Cloth is held against a sewing machine's feed by this piece, the part of a zipper foot that touches the work. It rocks on a 1.7 mm pin whose axis lies 4.5 mm above the cloth; take the point on the cloth below the pin's middle as datum. A steel leg 1.8 mm thick carries the pin. The leg's nose reaches 2.7 mm below the axis, from 2 mm behind it to 2.8 mm ahead, with its lower corners rounded to 0.9 mm, and its arm runs rearward 1.8 mm above the axis. The sole must tilt by at least 8° each way. A needle of up to 1.1 mm comes down 5.5 mm ahead of the datum, on either side of the sole as the user chooses, and must stitch within 1 mm of zipper teeth lying alongside. Width is limited to 8 mm. The cloth pushes up with 50 N at most and may be sewn forwards or in reverse. We need 200,000 a year, smooth and rustproof indoors.

Thin at the toe, thick at the hinge and curved at both ends: at this volume that suits a zinc die casting, plated with nickel and polished underneath.

- **Plan:** 6.8 mm wide and 35 mm long, narrowing at the toe. Each edge has a notch 1.6 mm deep at the needle. A 1.1 mm needle flush with the edge has 0.5 mm beside it when the sole is level, and stitches 0.55 mm from the teeth.
- **Ends:** the toe rises at 20° and the heel at 19°, so cloth is led under in both directions. The low heel leaves room below the arm for 9.6° toe down.
- **Ears:** 6.9 mm high and about 2.3 mm thick each at the pin. The slot between them is cast narrow with draft, then slit to a parallel 2.0 mm for the 1.8 mm leg. Its floor is cut down to 1.3 mm, which clears the nose by 0.5 mm under the pin and, where the floor rises in the saw's arc, by 0.35 mm at the nose's front corner when the sole is level.
- **Pin hole:** 1.8 mm, drilled through both ears in line. A countersink in the left ear takes a staked pin end.
- **Draft:** 1.5° on the sides.

CAD program (FreeCAD, mm):

```python
"""Sole."""

from math import acos, copysign, cos, radians, sin, tan
import FreeCAD as App
import Part
from FreeCAD import Vector

fork_play = 0.2
bar_t = 1.8
sole_w, sole_t, heel_t, sole_r, sole_draft = 6.8, 2, 2.2, 0.7, 1.5
toe_x, toe_l, toe_angle, toe_w, toe_r = 11.5, 8.1, 20, 3.4, 1.5
heel_x, heel_l, heel_angle, heel_r = 10.3, 5.2, 19, 1.3
ramp_r, root_r = 4, 0.4
ear_h, ear_back, ear_front, ear_lean, ear_r = 6.9, 4.8, 3, 7, 1.2
fork_w, fork_edge_r = bar_t + fork_play, 0.4
cast_fork_w, fork_draft = 1.5, 1.5  # as cast, before it is slit to size
fork_floor, fork_r, fork_back, fork_front = 1.3, 8, 1.5, 0.5  # the floor is flat under the pin and runs out in the saw's arcs
needle_x, needle_notch_r, needle_notch_depth, needle_corner_r = 5.5, 2.3, 1.6, 1  # clears a 1.1 needle
pin_h, pin_hole_d, pin_sink_d = 4.5, 1.8, 2.2
pin_seat = sole_w / 2 - pin_h * tan(radians(sole_draft))  # from the middle to an ear's face


def polar(start, length, angle):
    return start[0] + length * cos(radians(angle)), start[1] + length * sin(radians(angle))


def outline(corners, inset=0):
    """A wire through counterclockwise corners (x, y, radius), offset inward by inset."""
    points = [Vector(x, y, 0) for x, y, r in corners]
    bends = []
    for i, corner in enumerate(points):
        r = corners[i][2]
        before = (corner - points[i - 1]).normalize()
        after = (points[(i + 1) % len(points)] - corner).normalize()
        n1, n2 = Vector(-before.y, before.x, 0), Vector(-after.y, after.x, 0)
        miter = (n1 + n2) * (1 / (1 + n1.dot(n2)))
        if r:
            turn = copysign(r, before.cross(after).z)
            center = corner + miter * turn
            bends.append([center - n * (turn - inset) for n in (n1, (n1 + n2).normalize(), n2)])
        else:
            bends.append([corner + miter * inset])

    edges = []
    for i, bend in enumerate(bends):
        start = bends[i - 1][-1]
        if (bend[0] - start).Length > 1e-6:
            edges.append(Part.LineSegment(start, bend[0]).toShape())
        if len(bend) == 3:
            edges.append(Part.Arc(*bend).toShape())
    return Part.Wire(edges)


def sharp_edges(part):
    """The edges at which two faces meet in a corner."""
    faces = [(f, f.Edges) for f in part.Faces]

    def is_sharp(edge):
        middle = edge.valueAt((edge.FirstParameter + edge.LastParameter) / 2)
        normals = [
            f.normalAt(*f.Surface.parameter(middle)) for f, edges in faces if any(edge.isSame(e) for e in edges)
        ]
        return len(normals) == 2 and normals[0].getAngle(normals[1]) > radians(20)

    return [e for e in part.Edges if is_sharp(e)]


def underside(rise, reach):
    """The sole's underside (x, z) from heel to toe, offset upward by rise, with ramps that run out by reach."""
    heel, toe = (-heel_x + rise * tan(radians(heel_angle / 2)), rise), (toe_x - rise * tan(radians(toe_angle / 2)), rise)
    return [polar(heel, reach, 180 - heel_angle), heel, toe, polar(toe, reach, toe_angle)]


def sole_casting():
    low, front, rear = (underside(rise, toe_l + ramp_r) for rise in (0, sole_t, heel_t))
    lean, w = tan(radians(ear_lean)), sole_w / 2

    # Plan, with a needle notch in each edge
    # The notch is a rounded V whose flanks shrink to the points where its arcs meet
    arcs_r = needle_notch_r + needle_corner_r
    flank = acos((arcs_r - needle_notch_depth) / arcs_r)
    notch_x = arcs_r * sin(flank) - needle_corner_r * tan(flank / 2)
    notch_y = w - needle_notch_depth + needle_notch_r - needle_notch_r / cos(flank)
    half = [
        (-heel_x - heel_l, w, heel_r),
        (needle_x - notch_x, w, needle_corner_r), (needle_x, notch_y, needle_notch_r), (needle_x + notch_x, w, needle_corner_r),
        (toe_x, w, 2 * ramp_r), (toe_x + toe_l, toe_w / 2, toe_r),
    ]
    plan = [(x, -y, r) for x, y, r in half] + half[::-1]
    body_h = ear_h + 1
    top = outline(plan, body_h * tan(radians(sole_draft))).translated(Vector(0, 0, body_h))
    body = Part.makeLoft([outline(plan), top], True, True)

    # Side view: heel, ears and toe
    side_view = outline([
        (*low[0], 0), (*low[1], ramp_r), (*low[2], ramp_r), (*low[3], 0), (*front[3], 0), (*front[2], ramp_r - sole_t),
        (ear_front, sole_t, root_r), (ear_front - lean * (ear_h - sole_t), ear_h, ear_r),
        (lean * (ear_h - heel_t) - ear_back, ear_h, ear_r), (-ear_back, heel_t, root_r),
        (*rear[1], ramp_r - heel_t), (*rear[0], 0),
    ])
    side = Part.Face(side_view).rotated(Vector(0, 0, 0), Vector(1, 0, 0), 90).translated(Vector(0, -sole_w, 0))
    body = body.common(side.extrude(Vector(0, 2 * sole_w, 0))).removeSplitter()
    body = body.makeFillet(sole_r, sharp_edges(body))

    # Fork as cast, with a rounded mouth
    floor = heel_t + root_r
    mouth = cast_fork_w / 2 + (ear_h - floor) * tan(radians(fork_draft))
    half = [(cast_fork_w / 2, floor, 0), (mouth, ear_h, fork_edge_r), (w, ear_h, 0), (w, ear_h + 1, 0)]
    fork = Part.Face(outline(half + [(-y, z, r) for y, z, r in half[::-1]]))
    fork = fork.rotated(Vector(0, 0, 0), Vector(1, 1, 1), 120).translated(Vector(ear_front + root_r, 0, 0))
    return body.cut(fork.extrude(Vector(-ear_front - ear_back - 2 * root_r, 0, 0))).removeSplitter()


slit_back, slit_front, slit_top = -fork_back - fork_r, fork_front + fork_r, fork_floor + 2 * fork_r
slit = Part.Face(outline([
    (slit_back, fork_floor, fork_r), (slit_front, fork_floor, fork_r),
    (slit_front, slit_top, fork_r), (slit_back, slit_top, fork_r),
]))
slit = slit.rotated(Vector(0, 0, 0), Vector(1, 0, 0), 90).translated(Vector(0, -fork_w / 2, 0))
slit = slit.extrude(Vector(0, fork_w, 0))

# Pin hole, countersunk at 90 degrees in one ear
sink_depth = (pin_sink_d - pin_hole_d) / 2
along_pin = Vector(0, 1, 0)
pin_hole = Part.makeCylinder(pin_hole_d / 2, 2 * sole_w, Vector(0, -sole_w, pin_h), along_pin).multiFuse([
    Part.makeCylinder(pin_sink_d / 2, sole_w - pin_seat, Vector(0, -sole_w, pin_h), along_pin),
    Part.makeCone(pin_sink_d / 2, pin_hole_d / 2, sink_depth, Vector(0, -pin_seat, pin_h), along_pin),
])

result = sole_casting().cut(slit).cut(pin_hole).removeSplitter()
Part.show(result)
```
